Inside a robot's spring balancer, a rod pulls this piston against three nested compression springs. The datum is the outer spring's seat; positive is towards the springs.
- Rod: 50 mm diameter from 0 onward, with a 36 mm spigot from 0 to -10 mm and an M20 thread in its end.
- Springs, outside / inside diameter and seat level: 240 / 196 mm at 0, 188 / 154 mm at 7 mm, 146 / 118 mm at 14 mm. Each must stay centred.
- Housing: 290 mm bore, with two opposite trunnion bosses that leave 252 mm between them; the piston passes there near full stroke. With the springs at their longest, its domed end leaves 26 mm behind the datum at 240 mm diameter, and 42 mm at 80 mm diameter. A 64 mm vent plug in the dome's middle comes to 35 mm behind the datum; its 48 mm recess goes down to 52 mm.
- Pull: 13 to 26 kN at every stroke; the outer spring gives half.
- The piston touches nothing but rod and springs.
- One per robot, 1,000 a year.

Every surface is round about the rod, so the piston is turned from C45 in one piece.

Three steps of 194, 152 and 116 mm face the springs. Each step centres one spring from inside with 2 mm of play, and its top is the seat of the next smaller one. No loose rings are needed.

The spigot bottoms in a 36 mm bore, and an M20 screw through a 22 mm hole clamps the piston to it. Rod pull therefore passes through the screw's head. The 12 mm floor beneath it bears 26,000 / (π × 30 × 12) = 23 MPa in shear. The bore opens to 54 mm to clear the rod.

The back is a cone, 22 mm deep in the middle and 8 mm at the rim. It follows the housing's dome and puts metal where the bending is. The rim passes the trunnion bosses with 6 mm on each side, and the screw's 20 mm head dips into the vent plug's recess and ends 10 mm short of its floor. Just outside the 194 mm step the disc is about 12 mm thick and bears some 11 MPa.

The model, in FreeCAD:

```python
"""Piston."""

import FreeCAD as App
import Part
from FreeCAD import Vector

CHAMFER = 0.5

SPRINGS = {"Outer spring": (22, 240, 8.5, 770), "Middle spring": (17, 188, 11, 760), "Inner spring": (14, 146, 13, 680)}
SPRING_STEP = 7
SPRING_SEATS = [(outside - 2 * wire - 2, k * SPRING_STEP) for k, (wire, outside, *_) in enumerate(SPRINGS.values())]

# steps (diameter, to z), or (diameter, diameter, to z) for a cone
START = -22
OUTSIDE = [(80, 240, -8), (240, 0), *((d, rise + SPRING_STEP) for d, rise in SPRING_SEATS)]
INSIDE = [(22, -10), (36, -1), (54, len(SPRINGS) * SPRING_STEP)]


def spun(profile):
    """A profile of (diameter, level), revolved about the axis."""
    points = [Vector(d / 2, 0, z) for d, z in profile]
    face = Part.Face(Part.makePolygon(points + points[:1]))
    return face.revolve(Vector(0, 0, 0), Vector(0, 0, 1), 360)


def contour(start, steps, side):
    """(diameter, z) along the steps of an outside (side 1) or a bore (side -1), with a lead-in chamfer on each edge."""
    points, levels = [], [start, *(step[-1] for step in steps)]
    for k, step in enumerate(steps):
        before = steps[k - 1][-2] if k else None
        after = steps[k + 1][0] if k + 1 < len(steps) else None
        for d, z, way, other in ((step[0], levels[k], 1, before), (step[-2], levels[k + 1], -1, after)):
            proud = len(step) == 2 and (other is None or side * (d - other) > 3 * CHAMFER)
            points += [(d - 2 * side * CHAMFER, z), (d, z + way * CHAMFER)][::way] if proud else [(d, z)]
    return [p for k, p in enumerate(points) if not k or p != points[k - 1]]


result = spun(contour(START, OUTSIDE, 1) + contour(START, INSIDE, -1)[::-1])
Part.show(result)
```
